A driverless truck charges through copper strips on an insulating plastic block at its nose. This part leads up to 75 A from the back of a strip through the block, and takes the pull of the M8 screw that holds the strip. From the block's front face, where the strip lies, the block is 24 mm thick, with a 16.2 mm hole for each of these parts. Behind it comes a 5 mm steel sheet with a 32 mm opening round each screw.

Behind that sheet, on two of the four, a cable lug, 18 mm across with its cable leading off sideways, must sit flat and touch no steel. The plastic creeps under lasting pressure, and the joint must not loosen from heat and vibration. Four per truck, so 800 a year.

If the screw clamped the plastic, the joint would slacken as the plastic creeps. So the pillar is made 24.05 mm long up to its flange, 0.05 mm more than the block's thickness. Strip, pillar and lug are then pressed metal to metal. An ordinary tolerance of ±0.1 mm would undo this, so the 24.05 mm is held to ±0.02 mm, and the block must be milled to 24 mm, +0/−0.1 mm. The pillar is then always at least 0.03 mm the longer.

Brass conducts well enough and turns quickly from bar. The 16 mm shank with its 8.5 mm bore has 144 mm², so 75 A is about 0.5 A/mm². The length from the flange is the size that matters, and it is cut in one chucking.

The flange is 20 mm across, wider than the lug, and holds pillar and strip to the block. It leaves 6 mm of air all round in the steel opening. At 8 mm thick it passes through the sheet and ends 3 mm behind it, so the lug and its cable stay clear. The part is left bare, since paint or lacquer would spoil the contact.

The part in CadQuery (millimetres):

```python
"""Contact pillar."""

import cadquery as cq

BLOCK_T = 24
PILLAR_D = 16
PILLAR_L = BLOCK_T + 0.05
PILLAR_FLANGE = 20
PILLAR_FLANGE_T = 8


def make_contact_pillar():
    """From the strip's back through the block; it carries both the current and the screw's pull."""
    return (
        cq.Workplane("XY")
        .circle(PILLAR_D / 2)
        .extrude(PILLAR_L)
        .faces("<Z")
        .edges()
        .chamfer(0.3)
        .faces(">Z")
        .workplane()
        .circle(PILLAR_FLANGE / 2)
        .extrude(PILLAR_FLANGE_T)
        .faces(">Z")
        .edges()
        .chamfer(0.3)
        .faces(">Z")
        .workplane()
        .hole(8.5)
    )


result = make_contact_pillar()
```
